A leg's belt case is open at the rear and needs a cover that also carries the leg's foot. Measure from the ball screw's axis and the cover's outer face. The case is 70 mm wide and reaches from 33 mm above the axis to 116 mm below. It has M4 threads at (±29.5, −43) and (±29.5, −81.2), M6 threads at (±27, 27), and 4 mm dowels standing 5 mm proud at (±30.5, −35). At (±27, −27) its wall gives way to the belt's space. The foot has a 39.94 mm pilot, 3 mm long, and is 9 mm thick at its four M6 holes at (±27, ±27). A lid on the top edge needs M3 threads at ±20 mm, 5 mm from the outer face. The pulley turns 1 mm inside the case's rim. The foot pulls with up to 8.3 kN. Plan for 360 a year.

This cover lies in the load path, so it is a 10 mm plate, milled from 6061 flat bar to the case's outline. A 40 mm seat, 3.5 mm deep, centres the foot and leaves 6.5 mm of metal behind it.

The foot's upper two screws pass through 6.6 mm holes into the case. The lower two lie on the edge of the belt's space, so their M6 threads are cut in the plate itself. An 18 mm screw through the 9 mm foot engages 9 mm. A quarter of the pull then shears the thread at 2,075 / (0.75 x π x 6 x 9) = 16 MPa.

One dowel stands in a round hole, the other in a slot 1 mm longer that points at it, so their distance needs no close tolerance. The M4 heads are sunk below the face, and the top edge is tapped for the lid.

CAD program (CadQuery, mm):

```python
"""Back plate."""

import cadquery as cq

PITCH = {3: 0.5, 4: 0.7, 5: 0.8, 6: 1.0, 8: 1.25, 10: 1.5, 16: 2.0}
CLEAR = {3: 3.4, 4: 4.5, 5: 5.5, 6: 6.6, 8: 9.0, 10: 11.0}
TAP_DRILL = {3: 2.5, 4: 3.3, 5: 4.2, 6: 5.0, 8: 6.8, 10: 8.5, 16: 14.0}
COUNTERBORE = {4: 8.0, 5: 9.0, 6: 11.0, 8: 14.0}
SINK = 0.5  # a head lies this far under the face
LEAD_IN = 0.5
DOWEL_SLOT_PLAY, DOWEL_SLOT_RUN = 0.02, 1  # of each pair, one dowel stands in a round hole and the other in a slot that points at it
FOOT_PITCH = 54
FOOT_PILOT_D = 40
FOOT_PILOT = 3
BACK_T = 10
CENTRES = 81.2  # of the pulleys, at which the belt is taut
CASE_W = 70
CASE_TOP = 33
CASE_BOTTOM = -116
CASE_R = 2
COVER_SCREWS = [(side * 29.5, y) for side in (1, -1) for y in (-43, -CENTRES)]
COVER_M = 4
CASE_DOWELS = [(side * 30.5, -35) for side in (1, -1)]
CASE_DOWEL_D = 4
LID_SCREW_X = 20
LID_INSET = 5
LID_TAP = 5


def square(pitch, y=0):
    """Four places on a square."""
    return [(a * pitch / 2, y + b * pitch / 2) for b in (1, -1) for a in (1, -1)]


def drill_depth(m, depth):
    """How far the tap drill goes for a blind thread."""
    return depth + 3 * PITCH[m]


DOWN = cq.Workplane(cq.Plane(origin=(0, 0, 0), xDir=(-1, 0, 0), normal=(0, 0, -1)))
UP = cq.Workplane("XY", origin=(0, 0, BACK_T))
LID = cq.Workplane("XZ", origin=(0, CASE_TOP, LID_INSET))

FOOT_TOP, FOOT_LOW = square(FOOT_PITCH)[:2], square(FOOT_PITCH)[2:]
FOOT_SEAT_DEPTH = FOOT_PILOT + SINK
LID_SCREWS = [(side * LID_SCREW_X, 0) for side in (1, -1)]

plate = (
    cq.Workplane("XY")
    .center(0, (CASE_TOP + CASE_BOTTOM) / 2)
    .rect(CASE_W, CASE_TOP - CASE_BOTTOM)
    .extrude(BACK_T)
    .edges("|Z and <Y")
    .fillet(CASE_R)
)

# foot pilot with its lead-in
plate = (
    plate.copyWorkplane(DOWN)
    .circle(FOOT_PILOT_D / 2)
    .cutBlind(-FOOT_SEAT_DEPTH)
    .faces("<Z")
    .edges("%CIRCLE")
    .edges(">Y")
    .chamfer(LEAD_IN)
)

# cover screws, heads under the face
plate = (
    plate.copyWorkplane(DOWN)
    .pushPoints(COVER_SCREWS)
    .cboreHole(CLEAR[COVER_M], COUNTERBORE[COVER_M], COVER_M + SINK)
)

# foot screws and case dowels
for places, d in ((FOOT_TOP, CLEAR[6]), (FOOT_LOW, 6), (CASE_DOWELS[:1], CASE_DOWEL_D)):
    plate = plate.copyWorkplane(UP).pushPoints(places).hole(d)
plate = (
    plate.copyWorkplane(UP)
    .pushPoints(CASE_DOWELS[1:])
    .slot2D(CASE_DOWEL_D + DOWEL_SLOT_RUN, CASE_DOWEL_D + DOWEL_SLOT_PLAY)
    .cutBlind(-BACK_T)
)

# blind threads for the lid
for d, depth in ((3, LID_TAP), (TAP_DRILL[3], drill_depth(3, LID_TAP))):
    plate = plate.copyWorkplane(LID).pushPoints(LID_SCREWS).circle(d / 2).cutBlind(depth)

result = plate
```
